Four identical posts hold the shoulder plate of a small humanoid robot above its deck. We need 200 a year. Heights count from the deck's top, positions from the post's centre.

Deck: a recess 14.4 mm square and 1.6 mm deep; an M4 screw comes up through its middle and ends 7.5 mm above the deck. Shoulder plate: 7.6 mm thick, underside at 124.5 mm. An M3 screw comes down 1.5 mm behind centre and reaches 6 mm below the plate. Over the rear posts the plate has a slot 18.9 x 3.4 mm, centred 5.5 mm in front; over the front posts its edge lies 4 mm in front. A 2 mm panel is screwed to the rear posts' back faces at 14.5 and 40.5 mm, with 2.9 mm tapping screws 13 mm long.

With both shoulder motors stalled, a post sees about 20 N, pull or push. Dry rooms.

The load is small, so stiffness, location and weight decide the shape. I print the post in ABS, lying on its front face, so that the layers run along it and the pull never parts them.

It is 14 mm square and enters the deck's recess by 1.4 mm. A foot 20 mm wide and 4 mm high rests on the deck beside the recess and sets the height. The post's end below it stays 0.2 mm clear of the recess's floor: if it were just as long as the recess is deep, a slightly long print would touch bottom first and lift the foot. At the top, a lip 18.5 mm wide, 3 mm thick and 6.2 mm high enters the plate's slot on a rear post, and stands against the plate's front edge on a front one. One shape therefore serves all four places.

Heat-set inserts take the M4 and M3 screws, as threads in plastic would wear when the robot is opened. Between them the post is a channel with 1.6 mm walls, open at the back, which prints without a roof. It stays solid round the inserts and the two panel screws.

The model, in CadQuery:

```python
"""Post. Origin on the deck. Its lip locates the shoulder plate."""

import cadquery as cq

LEAD_IN = 0.5
PILOT = 2.3  # for 2.9 mm tapping screws
INSERT_M3 = (3, 4, 5.7)
INSERT_M4 = (4, 5, 8)
INSERT_ROOM = 2  # holes go this much deeper than their inserts
SKIN = 1.6
WINDOW_R = 3  # the corners of a plain window
DECK_Z = (556.5, 560.5)
POST_W, POST_FOOT, POST_LIP, POST_SINK = 14, (20, 4), (18.5, 3, 6.2), 1.4  # the end stays 0.2 clear of the recess's floor
POST_HOLLOWS = [(19, 36), (45, 114)]  # from, to: a post is a channel, open at the back
PLATE_Z = (685, 692.6)
RAIL_SCREW_Z = (575, 601)
PILOT_DEPTH = 12  # for a screw 13 long through 2 or 3 mm


def window(zs):
    """A pocket with round corners, from the back of the post."""
    return (
        cq.Workplane("XZ", origin=(0, POST_W / 2, 0))
        .center(0, sum(zs) / 2)
        .rect(POST_W - 2 * SKIN, zs[1] - zs[0])
        .extrude(POST_W - SKIN)
        .edges("|Y")
        .fillet(WINDOW_R)
    )


POST_L = PLATE_Z[0] - DECK_Z[1]
POST_SCREW_Y = POST_LIP[1] / 2

foot = cq.Workplane("XY").box(POST_FOOT[0], POST_W, POST_FOOT[1], centered=(True, True, False))
lip = (
    cq.Workplane("XY")
    .box(*POST_LIP, centered=(True, False, False))
    .translate((0, -POST_W / 2, POST_L))
)
post = (
    cq.Workplane("XY", origin=(0, 0, -POST_SINK))
    .box(POST_W, POST_W, POST_L + POST_SINK, centered=(True, True, False))
    .faces("<Z")
    .chamfer(LEAD_IN)
    .union(foot)
    .union(lip)
)

for zs in POST_HOLLOWS:
    post = post.cut(window(zs))

foot_insert = (
    cq.Workplane("XY", origin=(0, 0, -POST_SINK))
    .circle(INSERT_M4[1] / 2)
    .extrude(INSERT_M4[2] + INSERT_ROOM)
)
top_insert = (
    cq.Workplane("XY", origin=(0, POST_SCREW_Y, POST_L))
    .circle(INSERT_M3[1] / 2)
    .extrude(-(INSERT_M3[2] + INSERT_ROOM))
)
rail_pilots = (
    cq.Workplane("XZ", origin=(0, POST_W / 2, 0))
    .pushPoints([(0, z - DECK_Z[1]) for z in RAIL_SCREW_Z])
    .circle(PILOT / 2)
    .extrude(PILOT_DEPTH)
)

result = post.cut(foot_insert).cut(top_insert).cut(rail_pilots)
```
